Design the body that carries a drone's front lift motor on the end of its boom and fairs it in.

Datum: the motor's axis at the boom's height, y toward the wing. The boom is a 40 mm tube with a 36 mm bore; it starts at y = 192 and has a 3 mm screw hole below at y = 209. The motor hangs from a 3 mm aluminium plate whose underside is at z = 9. The plate is 162 × 66 mm with round ends, centred on y = 14, and has M3 holes at (±18, −50) and (±26, 52). The motor's bell is 90 mm across and turns below z = 3.5; the propeller is under it. A controller lies on the plate round y = 53 and wants cooling air from below. A flush lid of 174 × 72 mm, centred on y = 17, closes the top. Cables come through the boom.

Full thrust is 103 N upward. Rain, sun. 60 a year.

This is a fairing that also works as a bracket, with a wall that should vary along its length. Sintered PA12 gives that without a mould.

Thrust bends it most at the boom: 103 N × 192 mm = 19.8 N m. A spigot of 35.8 mm with a 26 mm bore enters the tube by 34 mm and sees about 6 MPa. The lid, the 94 mm opening for the bell and five air slots weaken the middle. So the wall grows from 1.8 mm at the nose to 6 mm beside lid and slots, and is 4 mm at the neck. I estimate some 12 MPa round the openings, still to be tested.

Four bosses stand under the plate, tied to the side walls by webs. The screws pass through 6 mm of nylon into lock nuts below, so thrust presses the nylon and pulls on no plastic thread.

The slots, 40 × 6 mm at y = 80, let air in under the controller.

CAD program (FreeCAD, mm):

```python
"""Front nacelle. The plate's screws pass through its bosses into lock nuts, so the thrust only presses the nylon."""

import math
import FreeCAD as App
import Part
from FreeCAD import Vector

FRONT_ROWS = [(-105, 7, -6, 5, 2), (-101, 17, -12, 11, 2.2), (-89, 29, -17, 18, 2.6), (-66, 41, -21, 24, 3), (-34, 49, -22, 27, 3.2), (0, 51, -22, 27, 3.2), (36, 48, -22, 27, 3.2),
              (72, 41, -22, 26, 3.1), (108, 32, -21, 24, 2.7), (140, 24, -20, 21, 2.2), (168, 21, -20, 20, 2), (192, 20, -20, 20, 2)]
FRONT_WALLS = [1.8, 1.8, 2, 3, 3.5, 5, 6, 5, 4, 4, 4]  # the front fairing carries its rotor: its wall at each row from the second, thickest beside lid and air slots
FRONT_WEBS, NACELLE_BORE = (3, 3, 8, 8), 26  # the webs from each of the plate's bosses to that wall; the way through its spigot
GLUE = 0.1
LEAD_IN = 0.4
FRONT_BORE = 36
NACELLE_SPIGOT = 34
NACELLE_SCREW = 17
LIFT_MOTOR = (90, 83, 18, 28, 40, (15, 24, 5), 40, (8, 10))
PLATE_Z = 9
PLATE_SCREWS = [(18, -50), (-18, -50), (26, 52), (-26, 52)]
PLATE_NUT_Z = 3
AIR_SLOT, AIR_SLOT_Y, AIR_SLOTS = (40, 6, 11), 80, 5  # length, width, pitch: cooling air enters under each controller, and leaves by the motor's bell
LID = (174, 72, 17)


def block(x0, x1, y0, y1, z0, z1):
    return Part.makeBox(abs(x1 - x0), abs(y1 - y0), abs(z1 - z0), Vector(min(x0, x1), min(y0, y1), min(z0, z1)))


def rod(a, b, d):
    way = Vector(*b) - Vector(*a)
    return Part.makeCylinder(d / 2, way.Length, Vector(*a), way)


def oval(y, half, low, high, full):
    """A section across Y: an ellipse at a fullness of 2, squarer above."""
    points = []
    for k in range(32):
        c, s = math.sin(k * math.pi / 16), -math.cos(k * math.pi / 16)
        r = (abs(c) ** full + abs(s) ** full) ** (-1 / full)
        points.append(Vector(half * r * c, y, (low + high) / 2 + (high - low) / 2 * r * s))
    curve = Part.BSplineCurve()
    curve.interpolate(Points=points, PeriodicFlag=True, Parameters=[float(k) for k in range(33)])
    return Part.Wire([curve.toShape()])


def fairing(rows, wall=0):
    """Wall is one thickness, or a list with one for each row."""
    sections, walls = [], wall if isinstance(wall, list) else [wall] * len(rows)
    for k, (y, half, low, high, full) in enumerate(rows):
        a, b = rows[max(k - 1, 0)], rows[min(k + 1, len(rows) - 1)]
        side, under, over = (walls[k] * math.hypot(1, (b[i] - a[i]) / (b[0] - a[0])) for i in (1, 2, 3))
        sections.append(oval(y, half - side, low + under, high - over, full))
    return Part.makeLoft(sections, True, False, False, 8)


def slot(length, width, x, y, z, height):
    """A round-ended prism, long in Y, centred on x and y."""
    r = width / 2
    s = length / 2 - r
    a, b = Vector(x + r, y - s, z), Vector(x + r, y + s, z)
    c, d = Vector(x - r, y + s, z), Vector(x - r, y - s, z)
    outline = [Part.LineSegment(a, b), Part.Arc(b, Vector(x, y + s + r, z), c),
               Part.LineSegment(c, d), Part.Arc(d, Vector(x, y - s - r, z), a)]
    return Part.Face(Part.Wire([e.toShape() for e in outline])).extrude(Vector(0, 0, height))


def lid_prism(grow=0):
    length, width, middle = LID
    # LID holds length, width and the middle's y
    return slot(length + 2 * grow, width + 2 * grow, 0, middle, PLATE_Z, 40)


def along_y(y0, y1, d):
    return rod((0, y0, 0), (0, y1, 0), d)


def upright(z0, z1, at, d):
    return rod((*at, z0), (*at, z1), d)


def air_slots():
    length, width, pitch = AIR_SLOT
    return [slot(length, width, (k - (AIR_SLOTS - 1) / 2) * pitch, AIR_SLOT_Y, -8, -20) for k in range(AIR_SLOTS)]


def nut_pocket(at):
    r = 2.9 / math.cos(math.pi / 6)
    corners = [Vector(at[0] + r * math.cos(math.radians(30 + 60 * k)), at[1] + r * math.sin(math.radians(30 + 60 * k)), PLATE_NUT_Z) for k in range(6)]
    return Part.Face(Part.makePolygon(corners + corners[:1])).extrude(Vector(0, 0, -30))


end = FRONT_ROWS[-1][0]
bosses = [upright(-30, PLATE_Z, at, 10) for at in PLATE_SCREWS] + [block(x, math.copysign(60, x), y - web / 2, y + web / 2, -30, PLATE_Z) for (x, y), web in zip(PLATE_SCREWS, FRONT_WEBS)]
cavity = fairing(FRONT_ROWS[1:], FRONT_WALLS).cut([block(-40, 40, end - 10, end + 10, -40, 40)] + bosses).removeSplitter()
shell = fairing(FRONT_ROWS).cut(cavity)

spigot = along_y(end - 1, end + NACELLE_SPIGOT, FRONT_BORE - 2 * GLUE)
spigot = spigot.makeChamfer(2 * LEAD_IN, [e for e in spigot.Edges if e.CenterOfMass.y > end + NACELLE_SPIGOT - 0.01])
shell = shell.fuse(spigot).removeSplitter()

bore = along_y(end - 12, end + 40, NACELLE_BORE).cut(block(-4, 4, end + NACELLE_SCREW - 5, end + NACELLE_SCREW + 5, -20, -9))
shell = shell.cut([bore, upright(-10, -20, (0, end + NACELLE_SCREW), 2.4)])
shell = shell.cut(upright(-40, 2, (0, 0), LIFT_MOTOR[0] + 4))
shell = shell.cut(lid_prism(0.3))
shell = shell.cut(air_slots())
shell = shell.cut([upright(0, PLATE_Z, at, 3.4) for at in PLATE_SCREWS])
shell = shell.cut([nut_pocket(at) for at in PLATE_SCREWS])

result = shell.removeSplitter()
Part.show(result)
```
